- Upright at one end of a serving robot's three trays. A taller twin stands at the other end; it must have the same outline and hide a 12 mm cable bundle.
- Datum: deck plate's top, middle of the face toward the trays; x away from them.
- Height 704 mm, closed by a bonded plastic cap.
- Deck plate, 5 mm: countersunk 5.5 mm holes from below at (6, ±46), (22.5, ±18).
- On the tray face, all at y = ±28: a steadying foot, M5, at z = 15; tray rails, M4, at 34.5, 368.5, 690.5; tray brackets, M4, at 325, 349, 647, 671.
- Optional fitting: M3 at (y, z) = (±10, 455), (0, 415).
- Room: the deck's flat top ends about 30 mm behind the face.
- Load: up to 150 N from a tray loaded at this end; 65 N push at 698 mm.
- Guests see it; it is wiped daily.
- 800 a year, and as many twins.

Two columns with one outline, 1,600 lengths a year, justify an extrusion die, and the die can form the screw seats too. The section is 108 × 28 mm in 6063, hollow for the twin's cables, flat toward the trays and bevelled behind.

Walls of 2.5 mm are enough for bending. The push gives 65 × 683 = 44 N m at the foot screws. Counting only a 64 mm strip of each face, less two 5 mm holes, that is 13 MPa, and the top moves about 2 mm.

The same wall is too thin for the tray screws. Two ribs behind the tray face, at y = ±28, bring the thread to 7 mm, and every heavy cross screw lies on them; only the light M3 holes use the bare wall. Four ports run the whole length and are tapped M5, 17 mm deep, at the foot, so the column needs no welded base. It is sawn, drilled and tapped in a jig, then powder coated.

CAD program (CadQuery, mm):

```python
"""Rear column."""

import cadquery as cq

PITCH = {2: 0.4, 3: 0.5, 4: 0.7, 5: 0.8, 6: 1.0, 8: 1.25, 10: 1.5}
PLATE_T = 5  # bottom and deck plates
STOUT_T = 4  # middle plate and heavy brackets
SHEET_T = 3  # brackets and trays
DECK_Z = 284
CASTOR_H = 100
LOWER_POST_L, UPPER_POST_L = 56, 88
HAT_TOP = CASTOR_H + STOUT_T  # of the castor brackets, on which the lower posts stand
MIDDLE_Z = HAT_TOP + LOWER_POST_L
MIDDLE_TOP = MIDDLE_Z + STOUT_T
DECK_PLATE_Z = MIDDLE_TOP + UPPER_POST_L
DECK_PLATE_TOP = DECK_PLATE_Z + PLATE_T
COLUMN_W = 108
COLUMN_D = 28
COLUMN_WIDEST, COLUMN_FLAT, COLUMN_CROWN, COLUMN_R = 8, 64, 3.5, 4
COLUMN_WALL = 2.5
RIB_Y, RIB_W, RIB_D = 28, 10, 7  # ribs that take the cross screws
PORTS, PORT_D, PORT_DEPTH = [(6, 46), (22.5, 18)], 9, 17  # screw ports
REAR_TOP_Z = 961
FOOT_SCREW_Z = 272
SPARE_HOLES = [(-10, 712), (10, 712), (0, 672)]  # M3, in the wall that faces the trays, for an optional fitting
TRAY_PITCH = 334
TRAY_Z = [DECK_Z + k * TRAY_PITCH for k in range(3)]  # undersides
LIP_H = 15
BRACKET_SCREW_Z = (-12, -36)
SIDES = (1, -1)


def both_sides(points):
    return [(x, side * y) for x, y in points for side in SIDES]


def column_outline():
    """A column's section: the face toward the trays at x = 0, the bevelled side toward +x."""
    a, b = cq.Vector(COLUMN_WIDEST, COLUMN_W / 2, 0), cq.Vector(COLUMN_D, COLUMN_FLAT / 2, 0)
    crown = (a + b) * 0.5 + cq.Vector(0, 0, 1).cross(b - a).normalized() * COLUMN_CROWN
    return (
        cq.Workplane("XY")
        .moveTo(a.x, a.y)
        .lineTo(COLUMN_R, a.y)
        .tangentArcPoint((0, a.y - COLUMN_R), relative=False)
        .lineTo(0, COLUMN_R - a.y)
        .tangentArcPoint((COLUMN_R, -a.y), relative=False)
        .lineTo(a.x, -a.y)
        .threePointArc((crown.x, -crown.y), (b.x, -b.y))
        .lineTo(b.x, b.y)
        .threePointArc((crown.x, crown.y), (a.x, a.y))
        .close()
    )


def column(length):
    """The extrusion, with two ribs and four screw ports."""
    ribs = (
        cq.Workplane("XY")
        .pushPoints(both_sides([(0, RIB_Y)]))
        .rect(2 * RIB_D, RIB_W)
        .extrude(length)
        .edges("|Z")
        .fillet(1)
    )
    ports = cq.Workplane("XY").pushPoints(both_sides(PORTS)).circle(PORT_D / 2).extrude(length)
    corners = (
        cq.Workplane("XY")
        .pushPoints(both_sides([(0, COLUMN_W / 2)]))
        .rect(2 * PORTS[0][0], COLUMN_W - 2 * PORTS[0][1])
        .extrude(length)
    )
    void = (
        column_outline()
        .offset2D(-COLUMN_WALL, "intersection")
        .extrude(length)
        .cut(ribs)
        .cut(ports)
        .cut(corners)
    )
    void = max(void.solids().vals(), key=lambda solid: solid.Volume())
    bores = cq.Workplane("XY").pushPoints(both_sides(PORTS)).circle((5 - PITCH[5]) / 2).extrude(length)
    return column_outline().extrude(length).cut(cq.Workplane(obj=void)).cut(bores)


LIP_Z = [TRAY_Z[0], TRAY_Z[1], TRAY_Z[2] + SHEET_T - LIP_H]  # lower edges; the top tray's lips hang down
COLUMN_THREADS = [(FOOT_SCREW_Z, 5)] + [(z, 4) for z in (*(z + LIP_H / 2 for z in LIP_Z), *(z + dz for z in LIP_Z[1:] for dz in BRACKET_SCREW_Z))]
top = REAR_TOP_Z

part = column(top - DECK_PLATE_TOP)
part = part.cut(cq.Workplane("XY").pushPoints(both_sides(PORTS)).circle(5 / 2).extrude(PORT_DEPTH))
for z, size in COLUMN_THREADS:
    part = part.cut(
        cq.Workplane("YZ")
        .pushPoints([(side * RIB_Y, z - DECK_PLATE_TOP) for side in SIDES])
        .circle(size / 2)
        .extrude(RIB_D)
    )
part = part.cut(
    cq.Workplane("YZ")
    .pushPoints([(y, z - DECK_PLATE_TOP) for y, z in SPARE_HOLES])
    .circle(3 / 2)
    .extrude(COLUMN_WALL)
)

result = part
```
